This plate closes the outside of a track drive on an underwater robot and holds the outer ends of its shafts. Heights are from the floor, distances from the middle of the side.

- Two roller axles, M6 in their ends: ±157.5, height 52.
- Two 15 mm stand-offs, M6: ±52, height 33.
- Two tensioner screws, M6: ±62.8, height 89.2.
- Drive pulley's plain bush, 18 mm outside, pressed in: 0, height 110.
- Two M4 spacers for the outer cover: ±34, height 124.

The track pulls each axle inward with about 280 N. Out to ±147 the cover wraps round the top of the plate: an arc of radius 236 with its top at 149. Beyond that the cover's edge stops level with the plate's outer face; inside, it follows the same arc and ends of radius 26 about the axles. Stay at least 20 mm off the floor. The plate is permanently in chlorinated or salt water. Quantity: 4,000 a year.

Everything bolts to one plane, so a flat plate does the job. Constant pool water calls for 316, and 4,000 a year suits laser cutting, with no press tool.

The outline follows the cover about 4 mm inside it: an arch with its top at 145 mm and ends of 22 mm radius round the axles. Below 56 mm the plate is cut away, except for those ends and two 18 mm wide ears that reach down to the stand-offs.

The load is small. The 280 N acts about 33 mm off the middle of the upright section at the corner of the cut-away, some 58 mm deep, so 9.2 N m on 3 x 58²/6 = 1,680 mm³ gives 5.5 MPa, or about 7 MPa with the direct push. Square across the arch the plate is only 48 mm deep there, but the lever is 23 mm, so 6.4 N m on 1,150 mm³ gives 5.6 MPa, or again about 7 MPa with the push. Strength does not set the 3 mm thickness. It gives the bush a 3 mm seat, which is reamed because a laser edge is too rough for a press fit. The M6 holes are 6.6 mm, so the six screws line up without forcing. The edges are brushed and the plate is passivated.

The part in build123d (millimetres):

```python
"""Side plate."""

import math
from build123d import *

CLEAR = {3: 3.4, 3.5: 4, 4: 4.5, 4.2: 4.8, 5: 5.5, 6: 6.6}  # clearance holes
AXLE_Y, AXLE_Z = 157.5, 52
PULLEY_Z = 110
JOURNAL_D = 16
IDLER_Y = 60
IDLER_Z = 92
IDLER_THROW = 4
IDLER_SET = -45
STANDOFF_Y = 52
STANDOFF_Z = 33
SIDE_T = 3
SIDE_INSET = 7
SIDE_EDGE_Z = 56
EAR_R = 9
COVER_END_R = 29
COVER_TOP = 152
COVER_SCREW = (34, 124)


def polar(r, degrees):
    return r * math.cos(math.radians(degrees)), r * math.sin(math.radians(degrees))


def both(x, y):
    return [(x, y), (-x, y)]


def root(f, low, high):
    for _ in range(50):
        middle = (low + high) / 2
        low, high = (middle, high) if f(middle) * f(low) > 0 else (low, middle)
    return low


ARCH_R = root(lambda r: math.hypot(AXLE_Y, AXLE_Z - COVER_TOP + r) + COVER_END_R - r, COVER_TOP, 1000)
ARCH_Z = COVER_TOP - ARCH_R
TENSION_SCREW = IDLER_Y + polar(IDLER_THROW, IDLER_SET)[0], IDLER_Z + polar(IDLER_THROW, IDLER_SET)[1]


def outline(points, r=0.0):
    area = sum(a[0] * b[1] - a[1] * b[0] for a, b in zip(points, points[1:] + points[:1]))
    with BuildSketch() as sketch:
        Polygon(*(points if area > 0 else points[::-1]), align=None)
        if r:
            fillet(sketch.vertices(), r)
    return sketch.sketch


def symmetric(half):
    return half + [(-x, y) for x, y in half[::-1] if x]


def arch(inset):
    """The side's outline: an arc over both axles, round ends and a straight foot."""
    end, top = COVER_END_R - inset, ARCH_R - inset
    angle = math.degrees(math.atan2(AXLE_Z - ARCH_Z, AXLE_Y))
    x, y, _ = Vector(0, ARCH_Z) + Vector(polar(top, angle))
    with BuildSketch() as sketch:
        with BuildLine():
            Line((-AXLE_Y, AXLE_Z - end), (AXLE_Y, AXLE_Z - end))
            ThreePointArc((AXLE_Y, AXLE_Z - end), (AXLE_Y + end, AXLE_Z), (x, y))
            ThreePointArc((x, y), (0, ARCH_Z + top), (-x, y))
            ThreePointArc((-x, y), (-AXLE_Y - end, AXLE_Z), (-AXLE_Y, AXLE_Z - end))
        make_face()
    return sketch.sketch


foot = AXLE_Z - COVER_END_R + SIDE_INSET
with BuildPart() as plate:
    with BuildSketch() as sketch:
        add(arch(SIDE_INSET))
        add(outline(symmetric([(AXLE_Y - 12, foot - 1), (AXLE_Y - 42, SIDE_EDGE_Z)])), mode=Mode.SUBTRACT)
        with Locations(both(STANDOFF_Y, STANDOFF_Z + EAR_R + 6)):
            SlotCenterToCenter(2 * EAR_R + 12, 2 * EAR_R, rotation=90)
        fillet([v for v in sketch.vertices() if abs(v.Y - SIDE_EDGE_Z) < 0.01 or abs(v.Y - foot) < 0.01 and abs(v.X) < AXLE_Y - 1], 8)
        with Locations(both(AXLE_Y, AXLE_Z) + both(STANDOFF_Y, STANDOFF_Z) + both(*TENSION_SCREW)):
            Circle(CLEAR[6] / 2, mode=Mode.SUBTRACT)
        with Locations((0, PULLEY_Z)):
            Circle(JOURNAL_D / 2 + 1, mode=Mode.SUBTRACT)
        with Locations(both(*COVER_SCREW)):
            Circle(CLEAR[4] / 2, mode=Mode.SUBTRACT)
    extrude(amount=SIDE_T)

result = plate.part
```
